- Holds up a flat plate, from which the thumb drive of a hand exoskeleton hangs.
- Datum: hand's middle plane x 0 (thumb positive), knuckle line y 0 (wrist positive), z up; mm.
- Stands on an arched sheet, radius 70, axis at z 4, ending at y 98, but within 28° of the crown at y 77, to clear the wrist. M2 screws come from below at 32° from the crown, y 75 and 86.
- The plate lies on it at z 79, with M3 screws at x 41, y 75 and 86.
- Keep open a strap slot in the sheet, 3.5 x 21, at 36.3°, y 84.
- Neighbouring drives: one reaches x 33.2 near the sheet, and x 35.2 above z 74.7. Another reaches back to y 69.3.
- The thumb lifts with up to 8.3 N, at worst at x 73, y -9.
- 10 a year.

The 8.3 N acts up to 107 mm ahead of the sheet's rear edge and tries to tip the post backward. So the foot runs on to y 98, behind the post's own end at 91. Tipping about that edge, the front screw holds 8.3 N × 107 × 23 / (23² + 12²), about 30 N. With a foot that ended at 91 it would be 47 N.

Sideways the same force loads the screws more. It acts 73 − 33.6 = 39.4 mm outside the foot's inner edge, and the screws pull only 4 mm from that edge: 8.3 N × 39.4 / 4, about 82 N on the two together. Even on one insert alone, 3 mm across and 4 long, that is 82 / (π × 3 × 4), about 2 MPa of shear in the PA12, which bears over 20.

The upright is 10 x 21 mm and starts at x 36, just clear of the servo beside it. There the lower screws lie only 1.1 mm inside its face, less than the radius of their insert holes. Below z 66, under the servo, the foot therefore widens inward to x 33.6.

On the other side, a cut from 34.6° outward leaves the strap slot open over its whole 21 mm.

The arched sole, the slanting cut and the tilted holes would take several set-ups to mill, and sintered PA12 has them as printed. Brass inserts, two M2 below and two M3 on top, take the screws.

The model, in CadQuery:

```python
"""Thumb post."""

import cadquery as cq

LEAD_IN = 0.3
ARCH_R = 70
CROWN = 74
PLATE_Y = (15, 98)
ARCH_Z = CROWN - ARCH_R
SLOT_L = 21
SLOT_CORNER = 0.8
STRAPS = {  # where each lies, the height and corner radius of its belly, and how its ends lean in on the thumb's side and the other
    "palm": (30, 31, 12, (-2, 5)),
    "wrist": (84, 27, 24, (3, 3)),
}
THUMB_PLATE_Z = 79
POST_X, POST_Y, POST_ANGLE, POST_SCREWS = (36, 46), (70, 91), 32, (75, 86)
POST_FOOT, POST_RELIEF = (33.6, PLATE_Y[1], 66), 34.6  # inner edge, rear end and top of the foot; from this angle outward it leaves the strap's slot open


def turned(profile):
    """A body of revolution about z from its half section (r, z)."""
    return cq.Workplane("XZ").polyline(profile).close().revolve(360, (0, 0), (0, 1))


def blind_hole(d, depth, lead=LEAD_IN):
    """A hole down from z = 0, with a lead-in."""
    return turned([(0, -depth), (d / 2, -depth), (d / 2, -lead), (d / 2 + lead + 0.2, 0.2), (0, 0.2)])


def insert_hole(thread, length):
    return blind_hole(thread + 1, length + 1, 0.2)


def on_arch(angle, y, radius=ARCH_R):
    """A place on the base plate, z outward."""
    return cq.Location((0, y, ARCH_Z), (0, 1, 0), angle) * cq.Location((0, 0, radius))


def foot_insert(angle, y):
    """The mouth of an insert in a foot that stands on the base plate, z toward the plate."""
    return on_arch(angle, y) * cq.Location((0, 0, 0), (1, 0, 0), 180)


def arch(radius=ARCH_R):
    """All that lies under the base plate's upper face."""
    return cq.Workplane("XZ", origin=(0, 0, ARCH_Z)).circle(radius).extrude(-2 * PLATE_Y[1])


POST_FEET = [(POST_ANGLE, y) for y in POST_SCREWS]
POST_TOPS = [(sum(POST_X) / 2, y) for y in POST_SCREWS]

post = (
    cq.Workplane("XY", origin=(sum(POST_X) / 2, sum(POST_Y) / 2, THUMB_PLATE_Z))
    .rect(POST_X[1] - POST_X[0], POST_Y[1] - POST_Y[0])
    .extrude(-ARCH_R / 2)
    .edges("|Z")
    .fillet(2)
)
x, y, z = POST_FOOT
foot = (
    cq.Workplane("XY", origin=(x, POST_Y[0], z))
    .rect(POST_X[1] - x, y - POST_Y[0], centered=False)
    .extrude(-ARCH_R / 4)
    .edges("|Z")
    .fillet(2)
)
post = post.union(foot).cut(arch())

strap = STRAPS["wrist"][0]
slot = (
    cq.Workplane("XY")
    .box(SLOT_L, SLOT_L, 2 * SLOT_L, centered=(False, True, True))
    .edges("|Z")
    .fillet(SLOT_CORNER)
)
post = post.cut(cq.Workplane(obj=slot.val().moved(on_arch(POST_RELIEF, strap))))

for h in POST_FEET:
    post = post.cut(cq.Workplane(obj=insert_hole(2, 4).val().moved(foot_insert(*h))))
for p in POST_TOPS:
    post = post.cut(insert_hole(3, 5).translate((*p, THUMB_PLATE_Z)))

result = post
```
